- Purpose: turn the swivelling tool head of a hobbing machine by ±45°, only between jobs. Separate clamps hold the head during the cut, so 0.15° of play is allowed.
- Datum: the swivel axis, and a 300 mm shoulder on the head's plate as depth 0.
- Plate: journal 180 mm across, behind the shoulder; six M12 threads on 240 mm.
- Worm: hardened steel, one right-hand start, module 4, pitch diameter 50 mm, lead angle 4.59°. Its axis is 225.6 mm from the swivel axis, at depth 20 mm.
- Ratio 100:1.
- Torque 640 N m, peak 1,930 N m, at up to 30° a second.
- Room: 424 mm across, 45 mm deep.
- Greased, closed chamber.
- Needed: 60 a year.

The ratio and the single-start worm fix 100 teeth. At module 4 and 4.59° of helix the pitch diameter is 401.3 mm, the outside 409.3 mm. Rated torque gives 640 / 0.2006 = 3.2 kN at the teeth, 9.6 kN at peak.

CuSn12 runs well against a hardened worm. A centrifugally cast ring saves boring out the middle; it is turned, drilled and hobbed. I cut plain right-hand helical teeth, 40 mm wide, without a throat. Contact with the worm is smaller, which I accept because the wheel moves only between jobs, and its depth need not be adjusted. The teeth are thinned by 0.4 mm, about 0.11° of play.

The bore sits on the 180 mm journal. Six M12 screws are sunk 18 mm deep, so their heads stay inside the 40 mm width. Only about a quarter of the teeth work, and the even screw circle lets a worn wheel be turned half round.

The model, in CadQuery:

```python
"""Worm wheel, in the machine's frame.

The swivel axis runs along x at y = 0, z = 1160. The plate's shoulder, depth 0, lies at x = -400; depth runs toward -x.
"""

import math
import cadquery as cq

HOB_Z = 1160


def gear(plane, module, teeth, backlash, helix=0):
    """The outline of an involute gear of 20 degrees on a workplane, with a tooth on +x."""
    m = module / math.cos(math.radians(helix))
    angle = math.atan(math.tan(math.radians(20)) * m / module)
    pitch = m * teeth / 2
    base, tip, root = pitch * math.cos(angle), pitch + module, pitch - 1.25 * module
    form = math.hypot(base, pitch * math.sin(angle) - module / math.sin(angle))  # the root fillet ends here
    foot = (math.pi * m / 4 - backlash / 2 + 0.57 * module) / pitch

    def involute(a):
        return math.tan(a) - a

    def half(r):
        return (math.pi * m / 2 - backlash) / (2 * pitch) + involute(angle) - involute(math.acos(base / r))

    def spot(r, k, off):
        a = 2 * math.pi * k / teeth + off
        return r * math.cos(a), r * math.sin(a)

    middle = (form + tip) / 2
    fillet_r, fillet_a = 0.74 * root + 0.26 * form, 0.3 * foot + 0.7 * half(form)
    outline = plane.moveTo(*spot(root, 0, -foot))
    for k in range(teeth):
        outline = (
            outline
            .threePointArc(spot(fillet_r, k, -fillet_a), spot(form, k, -half(form)))
            .threePointArc(spot(middle, k, -half(middle)), spot(tip, k, -half(tip)))
            .threePointArc(spot(tip, k, 0), spot(tip, k, half(tip)))
            .threePointArc(spot(middle, k, half(middle)), spot(form, k, half(form)))
            .threePointArc(spot(fillet_r, k, fillet_a), spot(root, k, foot))
            .lineTo(*spot(root, k + 1, -foot))
        )
    return outline.close()


CLEARANCE, COUNTERBORE = 13.5, 20  # M12
SWIVEL_X = -365
WORM_MODULE, WHEEL_TEETH, WORM_PITCH_D, WHEEL_WIDE, WORM_BACKLASH = 4, 100, 50, 40, 0.4
WORM_ANGLE = math.degrees(math.asin(WORM_MODULE / WORM_PITCH_D))
WORM_LEAD = math.pi * WORM_MODULE / math.cos(math.radians(WORM_ANGLE))
WHEEL_PITCH_D = WHEEL_TEETH * WORM_LEAD / math.pi
WHEEL_SEAT = 35
SWIVEL_JOURNAL = 180

twist = math.degrees(WHEEL_WIDE * math.tan(math.radians(WORM_ANGLE)) / (WHEEL_PITCH_D / 2))
back = (SWIVEL_X - WHEEL_SEAT - WHEEL_WIDE, 0, HOB_Z)
plane = cq.Workplane("YZ", origin=back).transformed(rotate=(0, 0, 180 / WHEEL_TEETH - twist / 2))

result = (
    gear(plane, WORM_MODULE, WHEEL_TEETH, WORM_BACKLASH, WORM_ANGLE)
    .twistExtrude(WHEEL_WIDE, twist)
    .faces("<X")
    .workplane(origin=back)
    .hole(SWIVEL_JOURNAL)
    .polarArray(240 / 2, 0, 360, 6)
    .cboreHole(CLEARANCE, COUNTERBORE, 18)
)
```
